The lower cover of a benchtop laboratory sampler closes front and sides round a base plate 421 mm wide, 13 mm above the bench; 600 are made a year. Heights are from the bench, other places from the middle of the front. Two posts, 98 mm high, carry it 197 mm to the right, 55 and 190 mm back. A frame inside the left wall has threads 70 mm high, 70 and 215 mm back. A hood and a lid meet its top edge at 104 mm, and follow it down to 102 mm in the middle of the front; at the right the lid's edge climbs from 205 mm back to a height of 216 mm. A tab on the hood, 3.5 x 7 mm, enters the top edge from above, 31.5 to 35 mm to the right and 7 to 14 mm back. A 2 mm deck must lie flush inside the right front corner. A light strip, 200 x 3 mm, shows in the middle at 57.5 mm, and a 12.5 x 12 mm button 160 mm to the left at 58.5 mm. The back stays open for a panel 406 mm wide.

A large curved cover at 600 a year repays a mould, and ABS suits an indoor housing. It is moulded upright, with 3.5 mm walls and 0.5 degrees of draft. The two front windows don't lie in that direction, so slides form them.

An inward rim stiffens the top edge along most of the front and round the right side. Under it a ledge rests on the posts at 98 mm and ends at 102 mm, so the 2 mm deck comes flush at 104, where the top edge is level. The dip in that edge therefore ends at the deck's left end, 158 mm from the middle; if it reached out to 190 mm, the deck would stand 0.6 mm proud there. The designers of hood and lid are asked to end the dip in their edges at 158 mm too. The rim's underside dips on to 170 mm, inside the ledge, so that its rounded inside corner has no kink; this makes the rim up to 0.3 mm thicker beside the ledge. The ledge stops 198 mm back, before the right wall starts to climb, because the mould would not draw past that point. Where rim and ledge run into the wall, the inside corners have a radius of 1.75 mm, half the wall.

The left wall's two screw holes would need another slide. They are drilled and countersunk in a jig instead.

The model, in CadQuery:

```python
"""Shell. The origin lies on the bench, 140 mm behind the middle of the front; x points to the right, y to the back and z up."""

import math
import cadquery as cq

WIDTH = 430
FRONT, REAR = -140, 141
BOW = 1000  # radius of the front in plan
BOTTOM, CROWN = 13, 292
BAY_CORNER, CORNER = 22, 8
WALL = 3.5
INSIDE_R = WALL / 2  # of the mouldings' inside corners
DRAFT = 0.5
SEAM, SEAM_DIP, SEAM_SPAN = 104, 2, 158  # the shell's top edge dips in the middle of the front, and is level along the deck
RIM_SPAN = 170  # the dip of the rim's underside ends inside the deck's ledge, so that the rounded inside corner has no kink
CHEEK_Y, CHEEK_TOP, CHEEK_LEAN = 65, 215.5, 24  # the raised right wall
RIDGE_Y, RIDGE_H, RIDGE_INSET = 30, 2, 4.5  # the ridge on its edge stands inside the shut lid
SPLIT = 35  # between hood and lid
RIM_X, RIM_Y, RIM = 205.5, -124, 7  # inner edge of the shell's rim
HOOD_TAB = (-133, -126)
STRIP_L = 201
STRIP_Z = 57.5
STRIP_SLOT = 3.4
BUTTON_X, BUTTON_Z, BUTTON_W, BUTTON_H = -160, 58.5, 12.5, 12
BASE_Z = BOTTOM
BASE_T = 10
BASE_TOP = BASE_Z + BASE_T
SHEET = 2
LEAN = math.tan(math.radians(DRAFT))
SHELL_SCREWS = [(-70, 70), (75, 70)]
DECK_X = 158
PILLARS, PILLAR_H, DECK_LEDGE_END = [(197, -85), (197, 50)], 75, 58  # the ledge ends where the rim is still level, so that the mould draws
SIDE_WALL = cq.Plane(origin=(-WIDTH / 2 - BOTTOM * LEAN, 0, 0), xDir=(0, -1, 0), normal=(-1, 0, LEAN))  # the outside of the left wall
SINK_M4 = 9  # takes the head of ISO 10642


def both(half):
    return (-half, half)


def slab(x, y, z, taper=0):
    """A block between the limits x and y, drawn from z[0] to z[1]."""
    return (
        cq.Workplane("XY", origin=(sum(x) / 2, sum(y) / 2, z[0]))
        .rect(x[1] - x[0], y[1] - y[0])
        .extrude(z[1] - z[0], taper=taper)
    )


def polygon(corners):
    """A polygon of corners (x, y) or (x, y, radius)."""
    outline = cq.Sketch().polygon([c[:2] for c in corners + corners[:1]])
    for c in corners:
        if len(c) > 2:
            outline = outline.reset().vertices(cq.selectors.NearestToPointSelector((c[0], c[1], 0))).fillet(c[2])
    return outline.reset()


def plan(inset, corner=4):
    """The cabinet's outline at its lower edge, drawn in by inset."""
    return (
        cq.Sketch()
        .push([(0, FRONT + BOW)])
        .circle(BOW - inset)
        .reset()
        .push([(0, REAR - inset - 200)])
        .rect(WIDTH - 2 * inset, 400, mode="i")
        .reset()
        .vertices("<X or >Y")
        .fillet(max(CORNER - inset, corner))
        .reset()
        .vertices(cq.selectors.NearestToPointSelector((WIDTH, FRONT, 0)))
        .fillet(BAY_CORNER - inset)
        .reset()
    )


def drawn_in(z):
    return (z - BOTTOM) * LEAN


def envelope(inset):
    """The cabinet's drafted walls as one solid, drawn in by inset."""
    return cq.Workplane("XY", origin=(0, 0, BOTTOM)).placeSketch(plan(inset)).extrude(CROWN, taper=DRAFT)


def under_seam(lift, span):
    """What lies under the shell's top edge, raised by lift; the dip ends at x = span."""
    z = SEAM + lift
    return (
        cq.Workplane("XZ", origin=(0, WIDTH, 0))
        .moveTo(-span, z)
        .threePointArc((0, z - SEAM_DIP), (span, z))
        .lineTo(WIDTH, z)
        .lineTo(WIDTH, -50)
        .lineTo(-WIDTH, -50)
        .lineTo(-WIDTH, z)
        .close()
        .extrude(2 * WIDTH)
    )


def under_cheek(lift, start):
    """The same with the raised wall, which begins at x = start, where the dip ends."""
    lean = math.radians(CHEEK_LEAN)
    low, top = SEAM + lift, CHEEK_TOP + lift
    foot = CHEEK_Y - lift * (1 - math.sin(lean)) / math.cos(lean)
    side = polygon([(30, 0), (WIDTH, 0), (WIDTH, top), (foot + (top - low) * math.tan(lean), top, 7 + lift), (foot, low, 12 - lift), (30, low)])
    cheek = cq.Workplane("YZ", origin=(start, 0, 0)).placeSketch(side).extrude(WIDTH - start)
    return under_seam(lift, start).union(cheek)


def shell_room():
    """The inside of the shell, with the openings of its top and back."""
    spread = drawn_in(SEAM)
    opening = envelope(RIM).intersect(
        slab(both(RIM_X + spread), (RIM_Y - spread, 200), (BOTTOM, CROWN), taper=DRAFT)
    )
    left = envelope(WALL).intersect(slab((-WIDTH, -120), both(WIDTH), (BOTTOM, CROWN), taper=DRAFT))
    return (
        envelope(WALL)
        .intersect(under_cheek(-WALL, RIM_SPAN))
        .union(opening)
        .union(left)
        .union(slab(both(RIM_X + spread), (0, 200), (BOTTOM, CROWN), taper=DRAFT))
    )


def deck_ledge():
    """The step inside the rim that carries the deck and sits on the pillars."""
    outline = polygon([(DECK_X + 8, FRONT), (WIDTH / 2, FRONT), (WIDTH / 2, DECK_LEDGE_END), (190, DECK_LEDGE_END, 4), (190, -105, 6), (DECK_X + 8, -110, 3)])
    return (
        cq.Workplane("XY", origin=(0, 0, BASE_TOP + PILLAR_H))
        .placeSketch(outline)
        .extrude(SEAM - SHEET - BASE_TOP - PILLAR_H)
        .intersect(envelope(WALL / 2))
    )


def strip_window():
    """The window of the light strip, from in front of the shell."""
    length, width, depth = STRIP_L + 3, STRIP_SLOT + 0.6, 52
    narrowing = 2 * depth * LEAN
    return (
        cq.Workplane("ZX", origin=(0, FRONT - 30, STRIP_Z))
        .slot2D(length, width, 90)
        .workplane(offset=depth)
        .slot2D(length - narrowing, width - narrowing, 90)
        .loft(ruled=True)
    )


def button_window():
    """The window of the button, from in front of the shell."""
    outline = cq.Sketch().rect(BUTTON_H + 1.3, BUTTON_W + 1.3).vertices().fillet(2.9).reset()
    return (
        cq.Workplane("ZX", origin=(BUTTON_X, FRONT - 30, BUTTON_Z))
        .placeSketch(outline)
        .extrude(52, taper=DRAFT)
    )


def shell_solid():
    ridge = (
        slab((SEAM_SPAN + 5, WIDTH), (RIDGE_Y, WIDTH), (SEAM - SHEET, CHEEK_TOP))
        .intersect(envelope(RIDGE_INSET))
        .intersect(under_cheek(RIDGE_H, SEAM_SPAN))
    )
    return envelope(0).intersect(under_cheek(0, SEAM_SPAN)).union(ridge)


def shell_walls():
    inside = envelope(WALL).shells().val()

    def on_wall(edge):
        middle = cq.Vertex.makeVertex(*edge.positionAt(0.5).toTuple())
        return middle.distance(inside) < 0.01

    return (
        shell_solid()
        .cut(shell_room())
        .union(deck_ledge())
        .faces()
        .filter(lambda face: face.normalAt().z < -0.2 and face.Center().z > BOTTOM + 1)
        .edges()
        .filter(on_wall)
        .fillet(INSIDE_R)  # rim, ledge and raised edge run into the wall
    )


# the windows, and the slot for the hood's tab
shell = (
    shell_walls()
    .cut(strip_window())
    .cut(button_window())
    .cut(slab((SPLIT - WALL - 0.4, SPLIT + 0.5), (HOOD_TAB[0] - 0.4, HOOD_TAB[1] + 0.4), (SEAM, SEAM - SEAM_DIP - WALL - 1), taper=1))
)

# the holes for the pillars' screws
shell = (
    shell.copyWorkplane(cq.Workplane("XY", origin=(0, 0, SEAM - SHEET)))
    .pushPoints(PILLARS)
    .cskHole(4.5, 8.96, 90, depth=4)
)

# the screws in the left wall
shell = (
    shell.copyWorkplane(cq.Workplane(SIDE_WALL))
    .pushPoints([(-y, z) for y, z in SHELL_SCREWS])
    .cskHole(4.5, SINK_M4, 90, depth=WALL + 5)
)

result = shell
```
